- Tightens a drill chuck by turning the bevel gear on its nut. Distances run outward along the key's axis from the chuck's axis, which it crosses at a right angle.
- Bearing hole: 6 mm diameter, from 11.97 mm in to 7.77 mm, then a 118° drill point. The chuck's nose round it is a 23.94 mm cylinder.
- Gear: 32 teeth between 25 and 33.4 mm diameter. The tips lie on a 16.5° cone and the roots on a 23.5° cone, from the plane across the chuck's axis; the apex is where the two axes cross. Gap floor 1.1 mm wide at the rim, 17.5° flanks.
- A sleeve, 33.6 mm across, starts 8.6 mm to the side of the key's axis.
- Handle: a 5 mm round steel bar lies across the outer end, its centre at 39 mm.
- Load: 3.1 N m on the key for 10 N m on the nut.
- The maker's cold header can't form fine detail.
- 10,000 a year.

To get 10 N m from 3.1 N m the key needs a ratio of 3.2, so it has 10 teeth.

The blank is cold headed from 16MnCr5, which can be welded to the bar and then case hardened. The header can't form teeth, so each gap is milled. The cutter follows a 40 mm arc, which crowns the teeth and keeps the load off their ends. Roots are rounded to 0.5 mm, for strength and for the quench.

The pilot is 5.9 mm by 4.5, with 0.1 mm of play and a rounded tip. The pinion's face rests on the nose at 12 mm and sets the mesh. There the gap floors lie 3.0 mm from the key's axis, just outside the pilot, so the cutter runs out freely.

The pinion grows from 9 to 13.2 mm and clears the sleeve by 2 mm. The shank is 7.5 mm: 3.1 N m gives 38 MPa. A slot 3 mm wide and 0.5 deep across its end seats the bar for welding.

The model, in FreeCAD:

```python
"""Key."""

from math import acos, atan2, cos, pi, radians, sin

import FreeCAD as App
import Part
from FreeCAD import Vector

PILOT_D, PILOT_L, PILOT_EDGE, PINION_Z = 5.9, 4.5, 1, 12  # the pinion's face bears on the nose
PINION_TEETH, PINION_D0, PINION_D1, PINION_L = 10, 9, 13.2, 4.8
PINION_ROOT, ROOT_R = 13, 3  # floor of a gap: its angle at the heel, and its radius at the face
CROWN_R, CROWN_ARC = 40, 8  # the gaps follow an arc, so that the teeth are crowned and bear at mid face
GAP_L, GAP_RISE = CROWN_R * sin(radians(CROWN_ARC)), CROWN_R * (1 - cos(radians(CROWN_ARC)))
FLANK_GAP, FLANK_R, FLANK_LIFT = 1, 1.5, 0.25  # the gaps are form milled instead of being struck in the header
ROOT_W, ROOT_FILLET = 1.15, 0.5  # the round root takes away the corners that the flanks' cutter leaves
RIM_Z, SHANK_Z, SHANK_D, KEY_EDGE = 19.2, 20.2, 7.5, 0.7
BAR_D = 5
BAR_Z = 39
SADDLE, SADDLE_W = 0.5, 3  # the edges of a slot seat the bar and start the weld; the flash of the weld is left off
KEY_END = BAR_Z - BAR_D / 2 + SADDLE

X, Y, Z = Vector(1, 0, 0), Vector(0, 1, 0), Vector(0, 0, 1)


def ring_edges(shape, places):
    return [
        edge for edge in shape.Edges
        if edge.isClosed() and any(edge.Vertexes[0].Point.isEqual(place, 1e-5) for place in places)
    ]


def make_key_blank():
    tip = PINION_Z - PILOT_L
    pilot_end = Vector(PILOT_D / 2, 0, tip)
    rounded = [Vector(PINION_D0 / 2, 0, PINION_Z), Vector(PINION_D1 / 2, 0, RIM_Z), Vector(SHANK_D / 2, 0, SHANK_Z)]
    section = Part.Face(Part.makePolygon([
        Vector(0, 0, tip), pilot_end, Vector(PILOT_D / 2, 0, PINION_Z), rounded[0],
        Vector(PINION_D1 / 2, 0, PINION_Z + PINION_L), *rounded[1:],
        Vector(SHANK_D / 2, 0, KEY_END), Vector(0, 0, KEY_END), Vector(0, 0, tip),
    ]))
    blank = section.revolve(Vector(), Z, 360)
    blank = blank.makeFillet(KEY_EDGE, ring_edges(blank, rounded))
    return blank.makeFillet(PILOT_EDGE, ring_edges(blank, [pilot_end]))


# two convex flanks over a round root, closed toward the rim
flank_x, flank_w = GAP_RISE + FLANK_LIFT, FLANK_GAP + 2 * FLANK_R
back_x = flank_x + 2 * FLANK_R
root_center = Vector(GAP_RISE + ROOT_FILLET, ROOT_W / 2 - ROOT_FILLET, GAP_L)
flank_center = Vector(flank_x, flank_w / 2, GAP_L)

# the corner where the root runs out into the flank
reach = flank_center - root_center
root_angle = atan2(reach.y, reach.x) - acos(
    (ROOT_FILLET**2 + reach.Length**2 - FLANK_R**2) / (2 * ROOT_FILLET * reach.Length)
)
corner = root_center + Vector(cos(root_angle), sin(root_angle), 0) * ROOT_FILLET
flank_angle = atan2(corner.y - flank_center.y, corner.x - flank_center.x)

root_start = Vector(GAP_RISE, root_center.y, GAP_L)
back_corner = Vector(back_x, flank_w / 2, GAP_L)
side = [
    Part.ArcOfCircle(Part.Circle(root_center, Z, ROOT_FILLET), root_angle, pi).toShape(),
    Part.ArcOfCircle(Part.Circle(flank_center, Z, FLANK_R), flank_angle, 2 * pi).toShape(),
    Part.makeLine(Vector(flank_x + FLANK_R, flank_w / 2, GAP_L), back_corner),
]
other_side = [edge.mirror(Vector(), Y) for edge in reversed(side)]
form = Part.Face(Part.Wire([
    *side,
    Part.makeLine(back_corner, Vector(back_x, -flank_w / 2, GAP_L)),
    *other_side,
    Part.makeLine(Vector(GAP_RISE, -root_center.y, GAP_L), root_start),
]))
half_form = Part.Face(Part.Wire([
    *side,
    Part.makeLine(back_corner, Vector(back_x, 0, GAP_L)),
    Part.makeLine(Vector(back_x, 0, GAP_L), Vector(GAP_RISE, 0, GAP_L)),
    Part.makeLine(Vector(GAP_RISE, 0, GAP_L), root_start),
]))

gap_end = half_form.revolve(Vector(0, 0, GAP_L), X, 180)
gap = form.revolve(Vector(GAP_RISE - CROWN_R, 0, GAP_L), Y, CROWN_ARC).fuse(gap_end)
gap.rotate(Vector(), Y, PINION_ROOT)
gap.translate(Vector(ROOT_R, 0, PINION_Z))

key = make_key_blank()
for i in range(PINION_TEETH):
    tooth_gap = gap.copy()
    tooth_gap.rotate(Vector(), Z, i * 360 / PINION_TEETH)
    key = key.cut(tooth_gap)
key = key.cut(Part.makeBox(2 * SHANK_D, SADDLE_W, 2 * SADDLE, Vector(-SHANK_D, -SADDLE_W / 2, KEY_END - SADDLE)))

result = key
Part.show(result)
```
